Three equal gears in a row join two motors to one axle at 1:1. The axes are 31.75 mm apart. All three gears are this part.

Each is bolted to a hub with a 24 mm face, a centring boss 7.95 mm across and 1.6 mm high, and four #6-32 threads on a 16 mm circle. The screws come from the gear's far side; their heads are 6.65 mm across and 1.85 mm high. On the middle axle a 12.7 mm spacer bears on that same far face. There are 12 mm along the shaft from the hub's face to the nearest fixed part.

A stalled motor puts 2.4 N m through its mesh. The gears run open and greased, in indoor dust. 4,800 a year.

Open gears pick up grit, so I choose steel for wear: C45, turned and hobbed, then blackened against rust.

Forty teeth at module 0.8 would give 32 mm centres. A profile shift of −0.15 on both gears brings them to 31.75 mm with a standard metric hob. The teeth of each gear are thinned by 0.08 mm for backlash.

At stall the tooth force is 2.4/0.0159 = 151 N. On a 6.35 mm face that is roughly 76 MPa at the root, well within C45 without hardening.

The 8 mm bore fits the hub's boss and is reamed in the same holding as the blank, so the teeth can be cut true to it. The spacer reaches over the screw heads, so the heads must not stand proud. They sit in counterbores 7 mm across and 2 mm deep, which leaves 3.4 mm of metal between each counterbore and the tooth roots.

CAD program (CadQuery, mm):

```python
"""Gear. Involute spur gear with a tooth on +x. The screw heads are sunk into the face at z = 0."""

from math import acos, cos, degrees, pi, radians, sin, tan
import cadquery as cq

LEAD_IN = 0.3
TEETH, PRESSURE_ANGLE, BACKLASH = 40, 20, 0.08
MODULE, SHIFT = 0.8, -0.15  # 32 diametral pitch, cut with the nearest metric hob and shifted to the same centres
GEAR_W, GEAR_OD = 6.35, MODULE * (TEETH + 2 + 2 * SHIFT)
GEAR_BORE, GEAR_SINK_D, GEAR_SINK = 8, 7, 2
HUB_CIRCLE = 16  # the standard hub pattern: four #6-32 threads
SET_ANGLE = 45  # from the tooth on +x to the first screw hole
SCREW_HOLE = 3.8


def polar(radius, angle):
    return radius * cos(radians(angle)), radius * sin(radians(angle))


HUB_THREADS = [polar(HUB_CIRCLE / 2, SET_ANGLE + 90 * k) for k in range(4)]

pitch_r, pressure = MODULE * TEETH / 2, radians(PRESSURE_ANGLE)
base_r, root_r, tip_r = pitch_r * cos(pressure), pitch_r + (SHIFT - 1.25) * MODULE, GEAR_OD / 2
thickness = MODULE * (pi / 2 + 2 * SHIFT * tan(pressure)) - BACKLASH


def half_tooth(r):
    roll = acos(base_r / max(r, base_r))
    return degrees(thickness / (2 * pitch_r) + tan(pressure) - pressure - tan(roll) + roll)


profile = cq.Workplane("XY").moveTo(*polar(root_r, -half_tooth(root_r)))
for k in range(TEETH):
    middle, following = 360 * k / TEETH, 360 * (k + 1) / TEETH
    profile = (
        profile
        .threePointArc(polar(pitch_r, middle - half_tooth(pitch_r)), polar(tip_r, middle - half_tooth(tip_r)))
        .lineTo(*polar(tip_r, middle + half_tooth(tip_r)))
        .threePointArc(polar(pitch_r, middle + half_tooth(pitch_r)), polar(root_r, middle + half_tooth(root_r)))
    )
    if k < TEETH - 1:
        profile = profile.lineTo(*polar(root_r, following - half_tooth(root_r)))

gear = (
    profile.close().extrude(GEAR_W)
    .faces(">Z").workplane(origin=(0, 0, 0))
    .cskHole(GEAR_BORE, GEAR_BORE + 2 * LEAD_IN, 90)
    .faces("<Z").workplane(origin=(0, 0, 0))
    .pushPoints(HUB_THREADS)
    .cboreHole(SCREW_HOLE, GEAR_SINK_D, GEAR_SINK)
)

result = gear
```
